The rotor of a miniature outrunner motor needs a top that joins its steel ring to its shaft and lets air reach the coils. With the ring's top face as datum, the ring is 8.0 mm inside and 8.7 outside, and twelve magnets, each 24 degrees wide and 0.35 mm thick, are to be glued in it evenly, starting 0.6 mm down. The 1.0 mm shaft has a 1.7 mm shoulder whose upper face lies 0.85 mm above the datum, and a propeller hub rests 2.8 mm above it. A fixed bushing flange of 2.6 mm diameter reaches up to 0.5 mm. The fixed stator, 7.0 mm across, ends 0.9 mm below the datum, and its coils, within 6.3 mm, end 0.5 mm below it. The peak torque is 1.5 mN m, and without a propeller the rotor can reach 130,000 rpm. Make 240,000 a year.

Mass on a rotor slows its response, and this piece carries no flux, so it is aluminium 6061-T6. Spigot, hollow and shaft hole are turned in one chucking, which keeps ring and shaft concentric at 130,000 rpm; windows and notches are milled.

The spigot is 8.02 mm, a 0.02 press in the ring, and a rim lands on the ring's top. Twelve notches of 24.8 degrees in the spigot's end leave narrow teeth that space the magnets, so no jig is needed for gluing.

The crown is about 0.8 mm thick and rises to a 2.4 mm hub. Three looped spokes leave wide windows for air. The bore is 0.99 mm, with a 0.15 lead-in, and grips 1.8 mm of shaft. At peak torque the joint sees 3 N over 5.7 mm², about 0.5 MPa, which light interference and retaining compound can hold. Inside, a flat of 3.2 mm takes the shaft's shoulder and clears the bushing flange.

The part in CadQuery (millimetres):

```python
"""Bell cap."""

import math

import cadquery as cq

PRESS = 0.02
FINE_PRESS = 0.01
SHAFT_D = 1
SHOULDER_T = 0.3
CAP_BORE, CAP_LEAD = SHAFT_D - FINE_PRESS, 0.15
TUBE_TOP = 8.1
BUSH_FLANGE_T = 0.2
END_PLAY = 0.05                             # between the bushing flange and the shaft's shoulder
SHOULDER_Z = TUBE_TOP + BUSH_FLANGE_T + END_PLAY
BELL_D = 8.7
BELL_BORE = 8
BELL_TOP = 7.8
POLES = 12
MAGNET_ARC = 24
SPIGOT_H, RIM_H, RIM_BORE, RIM_CHAMFER = 0.6, 0.6, 7.2, 0.2
NOTCH_H, NOTCH_ARC = 0.3, MAGNET_ARC + 0.8                          # notches in the spigot's end space the magnets
CAP_HUB_D, CAP_CROWN, CAP_SKIN, CAP_SEAT_D = 2.4, 9.6, 0.8, 3.2
SPOKES, LOOP_R, LOOP_AT, SPOKE_W, WINDOW_R, WINDOW_IN = 3, 0.6, (2.15, 2.95), 0.35, 0.55, 1.55
PROP_Z = 10.6


def polar(r, angle):
    return r * math.cos(math.radians(angle)), r * math.sin(math.radians(angle))


def cap_outside():
    """From the rim's seat on the flux ring up to the propeller's seat."""
    r, hub = BELL_D / 2, CAP_HUB_D / 2
    return [(r, 0), (r, RIM_H - RIM_CHAMFER), (r - RIM_CHAMFER, RIM_H), (RIM_BORE / 2, RIM_H), (hub + 0.3, CAP_CROWN - BELL_TOP), (hub, CAP_CROWN - BELL_TOP + 0.3), (hub, PROP_Z - BELL_TOP)]


def cap_inside():
    """From the seat of the shaft's shoulder out to the spigot."""
    r, seat, end = (BELL_BORE + PRESS) / 2, SHOULDER_Z + SHOULDER_T - BELL_TOP, -SPIGOT_H - NOTCH_H
    return [(CAP_SEAT_D / 2, seat), (RIM_BORE / 2, RIM_H - CAP_SKIN), (RIM_BORE / 2, end), (r - 0.08, end), (r, 0.05 - SPIGOT_H), (r, 0)]


def cap_windows():
    """Three looped spokes, and three wide windows between them."""
    middle, length = sum(LOOP_AT) / 2, LOOP_AT[1] - LOOP_AT[0]
    outer, side = RIM_BORE / 2 - 0.05, LOOP_R + SPOKE_W
    root = middle - (length + 0.5) / 2      # centre of the spoke's rounded inner end

    # centres of the window's corner rounds, beside the spoke on +x
    y1 = side + WINDOW_R
    x1 = math.sqrt((outer - WINDOW_R) ** 2 - y1 ** 2)
    x2 = ((WINDOW_IN + WINDOW_R) ** 2 - (side + WINDOW_R) ** 2 + root ** 2) / (2 * root)
    y2 = math.sqrt((WINDOW_IN + WINDOW_R) ** 2 - x2 ** 2)

    # where the edges meet, from the rim inwards
    k_out, k_side, k_in = outer / (outer - WINDOW_R), side / (side + WINDOW_R), WINDOW_IN / (WINDOW_IN + WINDOW_R)
    near = [(x1 * k_out, y1 * k_out), (x1, side), (root, side), (root + (x2 - root) * k_side, y2 * k_side), (x2 * k_in, y2 * k_in)]
    far = [polar(math.hypot(x, y), 360 / SPOKES - math.degrees(math.atan2(y, x))) for x, y in near]

    window = (
        cq.Workplane("XY")
        .moveTo(*near[1])
        .lineTo(*near[2])
        .tangentArcPoint(near[3], relative=False)
        .tangentArcPoint(near[4], relative=False)
        .tangentArcPoint(far[4], relative=False)
        .tangentArcPoint(far[3], relative=False)
        .tangentArcPoint(far[2], relative=False)
        .lineTo(*far[1])
        .tangentArcPoint(far[0], relative=False)
        .tangentArcPoint(near[0], relative=False)
        .tangentArcPoint(near[1], relative=False)
        .close()
        .extrude(3, both=True)
    )
    windows = (
        cq.Workplane("XY")
        .polarArray(middle, 0, 360, SPOKES)
        .slot2D(length + 2 * LOOP_R, 2 * LOOP_R)
        .extrude(3, both=True)
    )
    for i in range(SPOKES):
        windows = windows.union(window.rotate((0, 0, 0), (0, 0, 1), i * 360 / SPOKES))
    return windows


bore, seat = CAP_BORE / 2, cap_inside()[0][1]
part = (
    cq.Workplane("XZ")
    .polyline([(bore, seat + CAP_LEAD), (bore + CAP_LEAD, seat), *cap_inside(), *cap_outside(), (bore, PROP_Z - BELL_TOP)])
    .close()
    .revolve(360, (0, 0, 0), (0, 1, 0))
    .cut(cap_windows())
)

notches = cq.Workplane("XY", origin=(0, 0, -SPIGOT_H))
for i in range(POLES):
    angle = i * 360 / POLES
    notches = notches.polyline(
        [polar(r, angle + way * NOTCH_ARC / 2) for r, way in ((RIM_BORE / 4, 1), (RIM_BORE / 4, -1), (BELL_D / 2, -1), (BELL_D / 2, 1))]
    ).close()

result = part.cut(notches.extrude(-NOTCH_H))
```
